On top of a measuring machine's upright ram sits a cap to which everything that moves or balances the ram is fixed.

Datum: the ram's axis; x to the right, y to the rear.

- Ram: 85 mm square tube, M5 threads at x ±34, y ±34.
- Balance cylinder: 28 mm barrel hanging inside the ram; a 52 mm flange with three M4 screws on a 42 mm circle. It lifts with 98 N.
- Belt yoke: two M5 screws at x 37.8, y 52 and 64; up to 139 N, up or down, along the belt at x 19.
- Rubber buffers with M4 studs: one upward at x −44, one downward at x −60, both at y 59.
- Grommets for 7 mm holes: x 55 and 67 at y −22, and x 32, y 0.
- Keep free for belt and clamp: x −25 to 29 behind y 44. A wall stands at y 75.
- 40 a year.

Every connection lies in one plane, so the cap can be a flat plate with lugs. Laser cutting makes any outline at the same cost; the small holes are then drilled and tapped in a jig.

I choose 6 mm S235. It gives the M4 screws of cylinder and buffers eight turns of thread without nuts, and it stays stiff where the belt pulls. The yoke's lug is 17.5 mm wide and loaded 15.5 mm outside the ram: 139 × 15.5 = 2.2 N m, or 21 MPa. The belt runs 19 mm to the left of the lug's middle, and so twists it too: 139 × 19 = 2.6 N m, or 16 MPa of shear. Together that is about 35 MPa, and S235 yields at 235.

Between this lug and the buffers' lug the edge stays at the ram's own face, so the belt and its clamp pass freely. The buffers' lug is 36 mm wide and runs back to the ram along a slant. A third lug at the right carries the two grommets outside the ram. The centre hole is 29 mm, 1 mm over the barrel. Zinc plating keeps rust away from the air-bearing tracks below.

The part in build123d (millimetres):

```python
"""Ram cap. It carries the balance cylinder, and has lugs for the belt's yoke, the buffers and the cable loop.
z = 0 is the ram's lower end, so the plate lies from z 1187.5 to 1193.5."""

import math
from build123d import *

RAM_Y = -132
RAM_Z = -500.5
SLAB_W = 1400
FLANK = SLAB_W / 2
HTD5 = dict(pitch=5, land=0.57, back=1.17, depth=2.16, top=3.25, bottom=2.2)
PULLEY_N = 24
DRIVE_WALL = 8
BELT_Z = -25
TAB_T = 6
PULLEY_R = PULLEY_N * HTD5["pitch"] / math.tau
YOKE_AT = {"Y": 1450, "X": 685, "Z": 250}
STRAND = {"Y": 1, "X": -1, "Z": 1}
Y_SHAFT, X_SHAFT, Z_SHAFT = (1305, -165), (765, 220), 440
SMALL_BUSH = (7, 4.2, 5)
RECESS_D = 30
GUIDE_W = 150
APRON_Y = RAM_Y + GUIDE_W / 2
SPINE_Y = APRON_Y + DRIVE_WALL
Z_STOP_X = -52
RAM_W = 85
HEAD_FLANGE_T = 6
RAM_TOP = Z_SHAFT + YOKE_AT["Z"] - TAB_T / 2 - RAM_Z
LEAD_X = 32
X, Y, Z = Vector(1, 0, 0), Vector(0, 1, 0), Vector(0, 0, 1)
CUT = Mode.SUBTRACT
PITCH = {2: 0.4, 3: 0.5, 4: 0.7, 5: 0.8, 6: 1, 8: 1.25, 10: 1.5, 20: 2.5}
CLEAR = {3: 3.4, 4: 4.5, 5: 5.5, 6: 6.6, 8: 9, 10: 11}
BOTH = (-1, 1)


def at(x, y, z, up=Z, along=None):
    """A place whose z points along up. A screw's seat has its origin under the head."""
    return Location(Plane((x, y, z), x_dir=along, z_dir=up))


def ring(radius, angles, z, up=Z):
    return [at(radius * math.cos(math.radians(a)), radius * math.sin(math.radians(a)), z, up) for a in angles]


def within(frames, places):
    return [frame * place for frame in frames for place in places]


def outline(*corners):
    """A sketch through corners (u, v) or (u, v, radius)."""
    area = sum(a[0] * b[1] - b[0] * a[1] for a, b in zip(corners, (*corners[1:], corners[0])))
    with BuildSketch() as sketch:
        Polygon(*[c[:2] for c in corners[::1 if area > 0 else -1]], align=None)
        for c in corners:
            if len(c) > 2 and c[2]:
                fillet(sketch.vertices().sort_by_distance((c[0], c[1], 0))[0], c[2])
    return sketch.sketch


def prism(plane, sketch, start, end, mode=Mode.ADD, taper=0):
    """Extrudes a sketch between two offsets of a plane."""
    if end < start and taper:
        plane, sketch, start, end = Plane(plane.origin, plane.x_dir, -plane.z_dir), sketch.mirror(Plane.XZ), -start, -end
    return extrude(plane.offset(start) * sketch, amount=end - start, dir=plane.z_dir, taper=taper, mode=mode)


def along_z(sketch, start, end, mode=Mode.ADD, taper=0):
    return prism(Plane.XY, sketch, start, end, mode, taper)


def round_bar(d, start, end, places=(Location(),), mode=Mode.ADD):
    with Locations(*[p * Pos(0, 0, (start + end) / 2) for p in places]):
        Cylinder(d / 2, abs(end - start), mode=mode)


def bore(d, start, end, places=(Location(),)):
    round_bar(d, start, end, places, CUT)


def clearance(seats, size, grip, skip=0, spot=None):
    """Clearance holes under screw heads; spot is the diameter and height of a counterbore."""
    bore(CLEAR[size], -skip, -skip - grip, seats)
    if spot:
        bore(spot[0], 0, spot[1], seats)


def tapped(seats, size, depth, skip=0, blind=True):
    """Tapped holes that begin skip under the seats. A blind one is drilled three pitches deeper."""
    bore(size, -skip, -skip - depth, seats)
    if blind:
        bore(size - PITCH[size], -skip, -skip - depth - 3 * PITCH[size], seats)


DRIVE = {"Y": at(FLANK - DRIVE_WALL, *Y_SHAFT, -X, -Y), "X": at(X_SHAFT[0], RECESS_D + DRIVE_WALL, X_SHAFT[1], Y, -X), "Z": at(0, SPINE_Y, Z_SHAFT, Y, Z)}
YOKE = {a: DRIVE[a] * Pos(YOKE_AT[a], STRAND[a] * (PULLEY_R + HTD5["back"]), BELT_Z) * Rot(90 - 90 * STRAND[a], 0, 0) for a in DRIVE}
TAB_SCREWS = [at(TAB_T / 2, 17.5, 6 * s, X) for s in BOTH]
CORNERS = [(34 * i, 34 * j) for i in BOTH for j in BOTH]
CAP_SCREWS = [at(x, y, RAM_TOP + TAB_T) for x, y in CORNERS]
CYLINDER_SCREWS = ring(21, (90, 210, 330), 5)
Z_BUFFERS = [at(Z_STOP_X + 8 * s, 59, RAM_TOP + TAB_T * (s > 0), Z * s) for s in BOTH]
CAP_CABLES = [at(x, -22, RAM_TOP + TAB_T) for x in (55, 67)]
LEAD_HOLES = [at(LEAD_X, 0, z) for z in (HEAD_FLANGE_T, RAM_TOP + TAB_T)]


def tab_holes(axis, shift):
    clearance(within([shift * YOKE[axis]], TAB_SCREWS), 5, TAB_T)


with BuildPart() as cap:
    h = RAM_W / 2
    along_z(outline((-h, -h, 3), (h, -h, 3), (h, -32, 3), (77, -32, 3), (77, -12, 3), (47, -12, 3), (47, 71, 3), (29.5, 71, 3), (29.5, h, 3), (Z_STOP_X + 18, h, 3),
                    (Z_STOP_X + 18, 68, 3), (Z_STOP_X - 18, 68, 3), (Z_STOP_X - 18, h, 3), (-h, 15, 3)), RAM_TOP, RAM_TOP + TAB_T)
    bore(29, RAM_TOP, RAM_TOP + TAB_T)
    clearance(CAP_SCREWS, 5, TAB_T)
    tapped(within([Pos(0, 0, RAM_TOP + TAB_T)], CYLINDER_SCREWS), 4, TAB_T, 5, False)
    tapped(Z_BUFFERS, 4, TAB_T, blind=False)
    bore(SMALL_BUSH[0], 0, -TAB_T, CAP_CABLES + LEAD_HOLES[1:])
    tab_holes("Z", Pos(0, -RAM_Y, -RAM_Z))

result = cap.part
```
